Design the piston of a small double-acting gripper cylinder, 800 a year. Datum: centre of the cylinder's roof, z up, mm.
- Oval bore 40 x 23, from z 0 down to the end cap at z -16. The cap has a central well, 12 across and 1.5 deep.
- Stroke 7, ended by the piston itself at both ends; 7 bar from either side, and air must reach nearly the full area at once.
- A 9.92 rod comes down through the roof. With the piston at the top, its end is at z -2. It has an M4 thread and must be joined without leaking.
- Magnetic switches outside, at x ±5, y ±17.5, must sense the piston.
- A later version puts two springs at x ±11.1 between piston and roof, with 12 mm of length left at the top of the stroke and seats 8 across and 5.5 deep in the roof.
- Greased, -30 to 70 °C.

Bore depth plus well, less the stroke, leaves 10.5 of height. I split it into a rim 7 thick, a boss 1 high on top and one 2.5 high below. The bosses are the stops. They keep the rim 1 mm off both end walls, so air spreads over nearly the whole face from the start.

The piston is milled from 6061-T6 and hard anodised; a disc cutter makes the seal groove. The rim has 0.1 of clearance all round. The groove lies 1.57 inside the bore's line, which squeezes a 1.78 X-ring by 12 percent. An O-ring could roll on the straight flanks.

The rod sits in a pilot 2 deep with a small ring under its end, and the M4 screw's head is sunk 4.5 deep from below. Four pockets for 4 x 3 magnets lie towards the switches. Spring seats 5.5 deep give the 12 mm asked for and leave 1.5 of floor.

CAD program (FreeCAD, mm):

```python
"""Piston. Z 0 is the underside of the lower boss; with the piston at the top, the cylinder's roof is at z 10.5."""

import FreeCAD as App
import Part
from FreeCAD import Vector

CLEARANCE = {3: 3.4, 4: 4.5, 5: 5.5}
LEAD_IN = 0.3
ROD_BORE = 10
BORE_L, BORE_W = 40, 23  # 806 mm2, as a round bore of 32
PISTON_PLAY, RIM_H, RIM_CHAMFER = 0.1, 7, 0.4
TOP_BOSS_D, TOP_BOSS_H, LOW_BOSS_D, LOW_BOSS_H = 12, 1, 11, 2.5  # the stops
PISTON_H = LOW_BOSS_H + RIM_H + TOP_BOSS_H
ROD_SEAT, SCREW_SEAT_D, SCREW_SEAT_H = 2, 7.5, 4.5
SPRING_X, SPRING_SEAT_D = 11.1, 8  # seats for the later version's springs
CLOSING_SEAT_H = 5.5
MAGNET_H = 3
MAGNET_X = 6.5
MAGNET_Y = 7
MAGNET_POCKET_D = 4.1
PISTON_GLAND_W = 2.1
PISTON_GLAND_H = 1.57
SMALL_GLAND_H = 0.8
JOINT_RING_D = 7
SIDES = (1, -1)
MAGNETS = [(i * MAGNET_X, j * MAGNET_Y) for i in SIDES for j in SIDES]
SPRING_SEATS = [(i * SPRING_X, 0) for i in SIDES]
UP = Vector(0, 0, 1)
DOWN = Vector(0, 0, -1)


def hole(place, d, depth, lead=0, out=UP):
    """The tool for a hole into the face at place that looks toward out, with a 45 degree lead-in."""
    inward = out * -1
    tool = Part.makeCylinder(d / 2, depth, place, inward)
    if lead:
        tool = tool.fuse(Part.makeCone(d / 2 + lead, d / 2, lead, place, inward))
    return tool


def oval(offset=0):
    """Length and width of the cylinder's outline, moved outward by offset."""
    return BORE_L + 2 * offset, BORE_W + 2 * offset


def slot(length, width, z, height):
    """An upright solid with a round-ended outline, its underside at z."""
    r = width / 2
    x = length / 2 - r
    outline = Part.Wire([
        Part.LineSegment(Vector(-x, -r, z), Vector(x, -r, z)).toShape(),
        Part.Arc(Vector(x, -r, z), Vector(x + r, 0, z), Vector(x, r, z)).toShape(),
        Part.LineSegment(Vector(x, r, z), Vector(-x, r, z)).toShape(),
        Part.Arc(Vector(-x, r, z), Vector(-x - r, 0, z), Vector(-x, -r, z)).toShape(),
    ])
    return Part.Face(outline).extrude(Vector(0, 0, height))


rim_top = LOW_BOSS_H + RIM_H
piston = slot(*oval(-PISTON_PLAY), LOW_BOSS_H, RIM_H)
piston = piston.makeChamfer(RIM_CHAMFER, [e for e in piston.Edges if e.BoundBox.ZLength < 0.01])
gland_z = LOW_BOSS_H + RIM_H / 2 - PISTON_GLAND_W / 2
gland = slot(*oval(), gland_z, PISTON_GLAND_W).cut(slot(*oval(-PISTON_GLAND_H), gland_z, PISTON_GLAND_W))
piston = piston.cut(gland)

# stop bosses
low_boss = Part.makeCylinder(LOW_BOSS_D / 2, LOW_BOSS_H)
low_boss = low_boss.makeChamfer(LEAD_IN, [e for e in low_boss.Edges if abs(e.CenterOfMass.z) < 1e-4])
top_boss = Part.makeCylinder(TOP_BOSS_D / 2, TOP_BOSS_H, Vector(0, 0, rim_top))
piston = piston.fuse(low_boss).fuse(top_boss).removeSplitter()

# seats for the rod, its ring and its screw
top = Vector(0, 0, PISTON_H)
holes = [
    hole(top, ROD_BORE, ROD_SEAT, LEAD_IN),
    hole(top, JOINT_RING_D, ROD_SEAT + SMALL_GLAND_H),
    hole(top, CLEARANCE[4], PISTON_H),
    hole(Vector(0, 0, 0), SCREW_SEAT_D, SCREW_SEAT_H, LEAD_IN, DOWN),
]

# magnet pockets and spring seats
holes += [hole(Vector(x, y, rim_top), MAGNET_POCKET_D, MAGNET_H, LEAD_IN) for x, y in MAGNETS]
holes += [hole(Vector(x, y, rim_top), SPRING_SEAT_D, CLOSING_SEAT_H, LEAD_IN) for x, y in SPRING_SEATS]

for tool in holes:
    piston = piston.cut(tool)

result = piston.removeSplitter()
Part.show(result)
```
